The lead screw of a motorized vacuum capacitor needs a housing for its bearing, removable for greasing. Heights are from the housing's lower face, which clamps a guide flange.

- Collar: female M26 × 1 thread from 0 to 6 mm, where the collar ends.
- Guide head: 20.47 mm in diameter, up to 4 mm. Centre on it.
- Nut head, 16.5 mm across: rises inside and must stop with its top at 7 mm.
- Bearing: size 608 (8 × 22 × 7 mm), lower face at 11.5 mm, held both ways. A circlip on the screw just below it sweeps 14 mm.
- Surrounding tube: 31 mm bore. Air from a bellows must escape into it through the housing.
- Loads: 112 N downwards in work; 640 N either way at a motor stall.
- It must be tightened from outside by hand tool.
- 3,000 a year.

The loads are modest and the piece is all bores and threads, so I turn it from 6061-T6.

An inner ledge from 7 to 11.5 mm does three jobs. Its underside stops the nut, its top carries the bearing under the steady downward load, and its 4.5 mm thickness has room for a 3 mm radial vent. That hole also takes a hook spanner. The ledge's bore is 15 mm: it clears the 14 mm circlip and leaves the nut's head a 0.75 mm wide landing, 17 MPa at stall.

Below the ledge, a 20.5 mm bore centres on the guide. Outside it are 5 mm of M26 × 1 thread and a 2 mm relief.

Above, the 22 mm seat has a groove for a bore circlip, which takes the upward stall load. The 1.9 mm land beyond the groove sees under 5 MPa in shear. The body is 27 mm outside, 2.5 mm thick round the bearing.

CAD program (OpenSCAD, mm):

```openscad
// Bearing housing.

$fn = 96;

EDGE = 0.3;
CUP_D = 60;
NECK_M = 26;
GUIDE_HEAD_D = 20.5;
RELIEF_W = 2;
RELIEF_DEPTH = 0.7;
BEARING_D = 22;
BEARING_W = 7;
BORE_GROOVE_D = 23;
BORE_GROOVE_W = 1.1;
HOUSING_D = 27;
HOUSING_THREAD = 5;
HOUSING_RIM = 3;
VENT_D = 3;
LEDGE_BORE = 15;
LEDGE_Z = 7;
LEDGE_T = 4.5;
VENT_Z = LEDGE_Z + LEDGE_T / 2;
SEAT_Z = LEDGE_Z + LEDGE_T;
HOUSING_H = SEAT_Z + BEARING_W + HOUSING_RIM;

// A radial hole from the axis out along +x.
module side_hole(d, z) {
    translate([0, 0, z])
        rotate([0, 90, 0])
            cylinder(d = d, h = CUP_D / 2);
}

// The turned body: up the outside, then down the bore.
module body() {
    groove_z = SEAT_Z + BEARING_W;
    rotate_extrude()
        polygon([
            // neck and thread relief
            [NECK_M / 2 - RELIEF_DEPTH, 0],
            [NECK_M / 2, RELIEF_DEPTH],
            [NECK_M / 2, HOUSING_THREAD],
            [NECK_M / 2 - RELIEF_DEPTH, HOUSING_THREAD],
            [NECK_M / 2 - RELIEF_DEPTH, HOUSING_THREAD + RELIEF_W],
            // outside
            [HOUSING_D / 2, HOUSING_THREAD + RELIEF_W],
            [HOUSING_D / 2, HOUSING_H - EDGE],
            [HOUSING_D / 2 - EDGE, HOUSING_H],
            // bearing seat and its ring groove
            [BEARING_D / 2 + EDGE, HOUSING_H],
            [BEARING_D / 2, HOUSING_H - EDGE],
            [BEARING_D / 2, groove_z + BORE_GROOVE_W],
            [BORE_GROOVE_D / 2, groove_z + BORE_GROOVE_W],
            [BORE_GROOVE_D / 2, groove_z],
            [BEARING_D / 2, groove_z],
            [BEARING_D / 2, SEAT_Z],
            // ledge
            [LEDGE_BORE / 2, SEAT_Z],
            [LEDGE_BORE / 2, LEDGE_Z],
            // guide head bore
            [GUIDE_HEAD_D / 2, LEDGE_Z],
            [GUIDE_HEAD_D / 2, EDGE],
            [GUIDE_HEAD_D / 2 + EDGE, 0]
        ]);
}

difference() {
    body();
    side_hole(VENT_D, VENT_Z);  // vent, and hold for a hook spanner
}
```
